An oven's hot chamber is pushed into its cabinet from behind, on two rails, and then stays bolted there. Design the piece that lies between rail and chamber: it guides the feet and slows the heat. We need 2,000 a year, two per oven.

Take y from the cabinet's front. The steel rail is 50 mm wide and runs from y 1.5 to 412.5. The chamber's feet stand 5 mm above it, centred at y 45 and 209, each bearing on 40 mm across and 28 mm along the rail. An M6 bolt rises into each foot, and can shift 2.5 mm either way along y to set the chamber square.

Loaded, the chamber weighs an estimated 65 kg, centred 150 mm behind the front feet: 35 kg with heaters, insulation and shelves, and 3 kg on each of ten shelves. A rear foot carries 65 × 9.81 × 150 / 164 / 2 = 292 N. The chamber works at up to 200 °C inside, and the heaters on its wall are held under 280 °C; the wall is 48 mm above the feet's undersides.

Heat and sliding decide the material. Glass-polyester laminate GPO-3 conducts about 0.3 W/mK, against some 50 for mild steel, and as a thermoset it does not melt under a warm foot. The temperature at the feet is still to be tested, with the heaters at their hottest.

The strip is sawn from 5 mm flat stock, which fills the gap, then drilled and countersunk in a jig. It is 40 mm wide, like the feet, and runs from y 20 to y 410. The feet therefore find it close to the cabinet's rear and stay on it all the way. Pressure from the weight is low: 292 N on about 1,000 mm² is 0.29 MPa. The bolts press harder: a fully tightened M6 of grade 8.8 pulls with about 9 kN. Its nut and washer, 11 and 12 mm wide, hardly reach past the strip's 11 mm hole, and foot and rail are 1.5 mm sheet, so the pull lands close round the hole: taken on a ring 3 mm wide, 132 mm², it is 68 MPa. GPO-3 bears over 100 MPa when cold, but less when hot. The bolts are therefore to be tightened to only 5 Nm, which gives about 4.2 kN each and 32 MPa. With a friction of 0.2, four of them still hold the chamber with 3.3 kN, five times its weight.

Two 11 mm holes give the M6 bolts their 2.5 mm of travel each way. Two M3 countersunk screws, at y 100 and 390, hold the strip to the rail. Their countersinks are 7.7 mm wide, so the heads lie 0.5 mm under the surface and the feet pass over them.

The part in CadQuery (millimetres):

```python
"""Slide strip."""

import cadquery as cq

CLEARANCE = {2.2: 2.4, 3: 3.4, 4: 4.5, 5: 5.5, 6: 6.6, 10: 11}  # ISO 273
BEARER_SLOT = 11
RIB_YS = (45, 209)
SLIDE_W, SLIDE_L, SLIDE_T, SLIDE_Y = 40, 390, 5, 215  # the chamber slides in on two heat-insulating strips
SLIDE_SCREW = (3, 8)
SLIDE_SCREW_YS = (100, 390)
SLIDE_SINK = 7.7

strip = (
    cq.Workplane("XY", origin=(0, SLIDE_Y, -SLIDE_T))
    .box(SLIDE_W, SLIDE_L, SLIDE_T, centered=(True, True, False))
    .faces(">Z")
    .workplane(origin=(0, 0, 0))
    .pushPoints([(0, y) for y in RIB_YS])
    .hole(BEARER_SLOT)
    .faces(">Z")
    .workplane(origin=(0, 0, 0))
    .pushPoints([(0, y) for y in SLIDE_SCREW_YS])
    .cskHole(CLEARANCE[SLIDE_SCREW[0]], SLIDE_SINK, 90)
)

result = strip
```
